- Job: carries one finger of an air gripper and ties it to two sliding shafts. The same piece must serve both ends.
- Datum: inner face x = 0, mid-depth y = 0, heights z from the gripper's base.
- Rack at y = -10, z = 39.5: 13 mm round with level flats 11.94 apart, reaching 3 mm into the jaw. The jaw must stop it turning.
- Piston rod at y = 11, z = 21.5: 10 mm shoulder at x = 0, on a washer 12 × 1.6.
- Both end in M6 studs that reach x = 13.8; nuts 10 across flats, 5.2 high, on 1 mm spring washers, 4 N·m.
- The other jaw's two 10 mm shafts slide through at y = 10, z = 39.5 and y = -11, z = 21.5.
- Finger: two M5 screws 26 apart at z = 64, from either side.
- Load: 60 N along x at z = 84, or 45 N at z = 104.
- Room: 19 thick, 50 wide, z up to 80; the body's top is at 57.5.
- 4,000 a year.

An aluminium 6061 plate, milled from flat bar in two set-ups and anodised black, does the whole job. It is 13.5 mm thick up to z = 57 and 8.5 mm above, where the M5 threads go right through.

At the rack's height the bores leave 13 mm of full width: 45 N × 64.5 mm / (13 × 13.5² / 6) = 7 MPa.

The rack's seat is 3 mm deep and 12 mm across its flats. With 0.06 mm of play it holds the rack's teeth square within 0.7°. The rod's washer lies in a 1.6 mm recess, so the rod's shoulder stays at the inner face. The washer spreads the nut's 3.3 kN over 81 mm², 41 MPa.

Counterbores of 16 mm, 7.5 mm deep, take a 10 mm socket and sink the nuts. The other jaw's shafts pass through 11 mm holes with 0.5 mm all round, so they never bear here.

The model, in CadQuery:

```python
"""Jaw. The inner face lies at x = 0, and heights count from the body's base."""

import math
import cadquery as cq

M5 = 5
EDGE = 0.3  # broken edges
RACK_Y, RACK_Z = -10, 39.5
ROD_Y, ROD_Z = 11, 21.5
JAW_FOOT, JAW_STEP, JAW_TOP = 9.5, 57, 71.5  # heights above the body's base
JAW_W, JAW_T, TIP_T = 40, 13.5, 8.5
FINGER_Y, FINGER_Z = 26, 64  # two M5 threads for the user's finger
PASS_D = 11  # the other jaw's shafts pass here
SPOT_D = 13.5  # seats of the piston rod's washer and of the rack
KEY_DEPTH = 3
KEY_R = 2.5
STUD_HOLE = 6.2
NUT_BORE, NUT_BORE_DEPTH = 16, 7.5  # takes a 10 mm socket
WASHER_T = 1.6
RACK_FLATS = 12

jaw = (
    cq.Workplane("XZ")
    .polyline([(0, JAW_FOOT), (JAW_T, JAW_FOOT), (JAW_T, JAW_STEP), (TIP_T, JAW_STEP), (TIP_T, JAW_TOP), (0, JAW_TOP)])
    .close()
    .extrude(JAW_W / 2, both=True)
    .edges()
    .filter(lambda e: all(math.dist((v.X, v.Z), (TIP_T, JAW_STEP)) > EDGE for v in e.Vertices()))
    .chamfer(EDGE)
)

jaw = (
    jaw.copyWorkplane(cq.Workplane("YZ", origin=(JAW_T, 0, 0)))
    .pushPoints([(RACK_Y, RACK_Z), (ROD_Y, ROD_Z)])
    .cboreHole(STUD_HOLE, NUT_BORE, NUT_BORE_DEPTH)
    .pushPoints([(-RACK_Y, RACK_Z), (-ROD_Y, ROD_Z)])
    .hole(PASS_D)
    .pushPoints([(-FINGER_Y / 2, FINGER_Z), (FINGER_Y / 2, FINGER_Z)])
    .hole(M5)
)
washer_seat = cq.Workplane("YZ").center(ROD_Y, ROD_Z).circle(SPOT_D / 2).extrude(WASHER_T)
jaw = jaw.cut(washer_seat)

mouths = jaw.edges("%CIRCLE").filter(lambda e: round(e.Center().x, 3) in (0, TIP_T, JAW_T))
jaw = mouths.chamfer(EDGE)

key_r, key_y = SPOT_D / 2, RACK_FLATS / 2
key_x = math.sqrt(key_r**2 - key_y**2)
key = (
    cq.Workplane("YZ")
    .center(RACK_Y, RACK_Z)
    .moveTo(-key_x, -key_y)
    .lineTo(key_x, -key_y)
    .threePointArc((key_r, 0), (key_x, key_y))
    .lineTo(-key_x, key_y)
    .threePointArc((-key_r, 0), (-key_x, -key_y))
    .close()
    .extrude(KEY_DEPTH)
    .edges("|X")
    .fillet(KEY_R)
)
key_mouth = cq.selectors.BoxSelector(
    (-EDGE, RACK_Y - SPOT_D / 2 - EDGE, RACK_Z - SPOT_D / 2 - EDGE),
    (EDGE / 2, RACK_Y + SPOT_D / 2 + EDGE, RACK_Z + SPOT_D / 2 + EDGE),
)
jaw = jaw.cut(key).edges(key_mouth).chamfer(EDGE)

result = jaw
```
